- Holds a NEMA 23 motor to the 5 mm floor of a slide's profile and draws it back to tension the belt.
- Datum: shaft axis, and the floor's face on the belt side. The idler lies in +x.
- Motor: behind the floor, its pilot guided sideways by an oblong in the floor; four M4 screws on a 47.14 mm square pass the motor's 5.1 mm holes and come through 8 mm holes.
- Tension screw: M4, along −x from an end wall 32 mm from the shaft, 4 mm above the floor. Travel 2 mm.
- Pulley: 23 mm across, from 0.5 mm above the floor. The belt's edge runs 2.5 mm above the floor.
- A belt clamp passes 7 mm above the floor, to within 16 mm of the shaft, 11 to 19.5 mm off centre.
- Free width: 57 mm on the narrowest slide, centred on the shaft.
- Belt pull on the motor: 250 N.
- Needed: 2,400 a year.

The belt's edge is only 2.5 mm above the floor, so a closed ring thick enough for threads would stand in its way. I make a fork, open toward the idler, with a gap of 40 mm that clears pulley and belt. It is milled on both sides from 6061 flat bar, 60 × 56.4 mm.

The web at the back is 16 mm deep and 8 mm thick. It takes the tension screw in its edge, at half thickness, with 16 mm of thread. At 250 N an M4 screw sees about 28 MPa.

The prongs could meet the belt clamp at 8 mm, because the clamp passes at 7 mm and only 0.5 mm inside them, and on the wider slides the fork can float sideways by 0.6 mm, nearly all of it in the motor's 5.1 mm holes. From 8 mm past the shaft they are therefore stepped down to 6 mm, which leaves 1 mm of air and still gives the front motor screws 6 mm of thread.

The model, in CadQuery:

```python
"""Motor yoke."""

import cadquery as cq

MOTOR_SIDE = 56.4
MOTOR_PITCH = 47.14
YOKE_T, YOKE_BACK, YOKE_GAP, YOKE_WEB = 8, 30, 40, 16
PRONG_STEP, PRONG_T = 8, 6


def yoke_fork():
    return (
        cq.Workplane("XY", origin=(YOKE_WEB - YOKE_BACK, 0, 0))
        .box(2 * YOKE_BACK + 10 - YOKE_WEB, YOKE_GAP, YOKE_T, centered=(False, True, False))
        .edges("|Z")
        .fillet(6)
    )


yoke = (
    cq.Workplane("XY")
    .box(2 * YOKE_BACK, MOTOR_SIDE, YOKE_T, centered=(True, True, False))
    .edges("|Z")
    .fillet(2)
    .cut(yoke_fork())
)

step = cq.Workplane("XY", origin=(PRONG_STEP, 0, PRONG_T)).box(
    YOKE_BACK - PRONG_STEP, MOTOR_SIDE, YOKE_T - PRONG_T, centered=(False, True, False)
)
motor_screws = (
    cq.Workplane("XY")
    .rarray(MOTOR_PITCH, MOTOR_PITCH, 2, 2)
    .circle(4 / 2)
    .extrude(YOKE_T)
)
back_screw = (
    cq.Workplane("YZ", origin=(-YOKE_BACK, 0, YOKE_T / 2))
    .circle(4 / 2)
    .extrude(YOKE_WEB)
)

result = yoke.cut(step).cut(motor_screws).cut(back_screw)
```
